Customers strap their own hoses and cables to the side of our robot's turret. Give them something to strap to.

It screws to a cast pad on a vertical wall, with two M8 threads 48 mm apart, one above the other. Datum: midway between them, on the pad's face. The strapping face must be parallel to the wall, 80 to 95 mm out from it, at least 35 mm wide and 120 mm tall. It should sit to one side of the screws, so that a key reaches them straight on, and most of it should hang below the datum.

Allow for a pull of 100 N in any direction. Hands and hoses touch every edge, and the shop is dusty. We build 200 robots a year.

A flat face held off a wall and moved sideways from its screws is a Z in section: foot, web and top. One piece of 4 mm S355 sheet gives it with two bends, laser-cut and folded on the brake, without welding.

The outer face lies 88 mm from the pad. The web stands 22 mm beside the screw line, so the top starts beyond the heads and a key reaches them straight. The top is 132 mm tall, from 35 above the datum to 97 below, while foot and web are 70 mm.

The worst pull acts obliquely at the top's outer edge, 113 mm from the screw line. It bends the foot there, where two 9 mm holes leave 52 mm: 100 × 113 / (52 × 4² / 6) = 81 MPa, far below the 355 MPa yield.

The bends have a 6 mm inner radius. All five outer corners are rounded to 5 mm, and the piece is tumbled and powder coated so that it doesn't cut hoses or hands. The fifth is at the top's lower end on the side toward the screws, where the top hangs 62 mm below the web. Left square, it would scratch hands and chafe hoses.

The part in build123d (millimetres):

```python
"""Turret holder. The origin is the datum on the pad's face; y points up the wall and z away from it."""

import math
from collections import namedtuple
from build123d import *

def facing(way, x=0, y=0, z=0):
    """The plane through a point that looks along "+x" ... "-z"."""
    normal = [(1 if way[0] == "+" else -1) * (axis == way[1]) for axis in "xyz"]
    return Plane((x, y, z), x_dir=(0, 1, 0) if way[1] == "x" else (1, 0, 0), z_dir=normal)


def grid(du, dv):
    """Two or four spots, that far apart."""
    return sorted({(i * du / 2, j * dv / 2) for i in (-1, 1) for j in (-1, 1)})


CENTRE = [(0, 0)]
LEAD = 0.8  # lead-in chamfers, and those of open holes
PITCH = {3: 0.5, 4: 0.7, 5: 0.8, 6: 1, 8: 1.25, 10: 1.5, 12: 1.75, 16: 2}
CLEARANCE = {3: 3.4, 4: 4.5, 5: 5.5, 6: 6.6, 8: 9, 10: 11, 12: 13.5, 16: 17.5}
HOLDER_SCREWS = grid(0, 48)
Bracket = namedtuple("Bracket", "t heel web_at rise reach foot web top foot_holes top_holes")
TURRET_BRACKET = Bracket(4, 18, 22, 88, 54, (-35, 35), (-35, 35), (-97, 35), HOLDER_SCREWS, [])


def rounded(points):
    """A closed outline from corners (u, v) or (u, v, radius): each becomes one point, or the start, middle and end of its arc."""
    corners = []
    for before, corner, after in zip(points[-1:] + points[:-1], points, points[1:] + points[:1]):
        p = Vector(corner[:2])
        if len(corner) == 2:
            corners.append([p])
            continue
        a, b = (Vector(before[:2]) - p).normalized(), (Vector(after[:2]) - p).normalized()
        half = math.acos(a.dot(b)) / 2
        run, rise = corner[2] / math.tan(half), corner[2] / math.sin(half) - corner[2]
        corners.append([p + a * run, p + (a + b).normalized() * rise, p + b * run])
    return corners


def sketch(points):
    corners = rounded(points)
    edges = []
    for corner, following in zip(corners, corners[1:] + corners[:1]):
        if len(corner) == 3:
            edges.append(Edge.make_three_point_arc(*corner))
        if (following[0] - corner[-1]).length > 1e-6:
            edges.append(Edge.make_line(corner[-1], following[0]))
    return Face(Wire(edges))


def box(u0, u1, v0, v1, r=0):
    return [(u, v, r) if r else (u, v) for u, v in ((u0, v0), (u1, v0), (u1, v1), (u0, v1))]


def oblong(width, height, r=0, at=(0, 0)):
    return box(at[0] - width / 2, at[0] + width / 2, at[1] - height / 2, at[1] + height / 2, r)


def pad(plane, outline, low, high, edge=0, mode=Mode.ADD):
    """Extrudes an outline between two heights over a plane; edge rounds both rims."""
    face = plane.offset(low) * (outline if isinstance(outline, Face) else sketch(outline))
    solid = extrude(face, amount=high - low, dir=plane.z_dir, mode=Mode.PRIVATE).solid()
    if edge:
        solid = solid.fillet(edge, [e for e in solid.edges() if abs((e @ 0 - e @ 1).dot(plane.z_dir)) < 1e-6])
    add(solid, mode=mode)


def slab(axis, low, high, outline, edge=0, mode=Mode.ADD):
    """The same along an axis: the outline is in (y, z), (x, z) or (x, y)."""
    if axis == "y":
        pad(facing("-y"), outline, -high, -low, edge, mode)
    else:
        pad(facing("+" + axis), outline, low, high, edge, mode)


def pattern(plane, spots, profile, mode=Mode.ADD):
    """One revolved profile at each spot of a plane."""
    solid = Solid.revolve(Plane.XZ * sketch(profile), 360, Axis.Z)
    add([plane.location * Pos(*spot) * solid for spot in spots], mode=mode)


def boss(plane, d, low, high, spots=CENTRE, edge=0, mode=Mode.ADD):
    pattern(plane, spots, [(0, low), (d / 2, low), (d / 2, high, edge) if edge else (d / 2, high), (0, high)], mode)


def bore(plane, d, low, high, spots=CENTRE):
    boss(plane, d, low, high, spots, mode=Mode.SUBTRACT)


Cut = namedtuple("Cut", "kind name plane spots d depth above rough pitch", defaults=(0, 0, 0))


def tapped(name, plane, spots, m, depth, pitch=0, drill_depth=0):
    pitch = pitch or PITCH[m]
    return Cut("tap", name, plane, spots, m, depth, 0, drill_depth or depth + 3 * pitch, pitch)


def machine(cuts):
    tools = []
    for cut in cuts:
        if cut.kind == "flat":
            tools.append([cut.plane.location * Solid.extrude(sketch(oblong(*cut.d, cut.rough / 2)), (0, 0, cut.above + 0.5))])
            continue
        r, top = cut.d / 2, cut.above + 0.5
        point = math.tan(math.radians(31))
        if cut.kind == "seat":
            wall = [(0, -cut.depth), (r, -cut.depth), (r, -LEAD), (r + LEAD + top, top)]
        elif cut.kind == "countersink":
            wall = [(0, -2 * LEAD), (r - LEAD, -2 * LEAD), (r + LEAD + top, top)]
        elif cut.kind == "tap":
            core, deep = r - cut.pitch / 2, cut.rough
            wall = [(0, -deep - core * point), (core, -deep), (core, -cut.depth), (r, -cut.depth), (r, top)]
        else:
            wall = [(0, -cut.depth - (r * point if cut.kind in ("drill", "ream") else 0)), (r, -cut.depth), (r, top)]
        solid = Solid.revolve(Plane.XZ * sketch(wall + [(0, top)]), 360, Axis.Z)
        tools.append([cut.plane.location * Pos(*spot) * solid for spot in cut.spots])
    for tool in tools:
        add(tool, mode=Mode.SUBTRACT, clean=False)


def bend_radius(bracket):
    return 1.5 * bracket.t


def bracket_threads(b):
    return [tapped("clamp screws", Plane.XY.offset(b.rise), b.top_holes, 6, b.t + 2)] if b.top_holes else []


b = TURRET_BRACKET

r, web, relief = bend_radius(b), b.web_at, 2
end = web + b.reach
with BuildPart() as part:
    slab("y", *b.web, [(web - r - relief, 0), (web + b.t, 0, r + b.t), (web + b.t, b.rise - b.t, r), (web + b.t + r + relief, b.rise - b.t),
                       (web + b.t + r + relief, b.rise), (web, b.rise, r + b.t), (web, b.t, r), (web - r - relief, b.t)])
    slab("z", 0, b.t, [(-b.heel, b.foot[0], 5), (web - r - relief, b.foot[0]), (web - r - relief, b.foot[1]), (-b.heel, b.foot[1], 5)])
    # The top hangs below the web, so its lower corner on that side is free too
    slab("z", b.rise - b.t, b.rise, [(web + b.t + r + relief, b.top[0], 5), (end, b.top[0], 5), (end, b.top[1], 5), (web + b.t + r + relief, b.top[1])])
    bore(Plane.XY, CLEARANCE[8], 0, b.t, b.foot_holes)
    machine(bracket_threads(b))

result = part.part
```
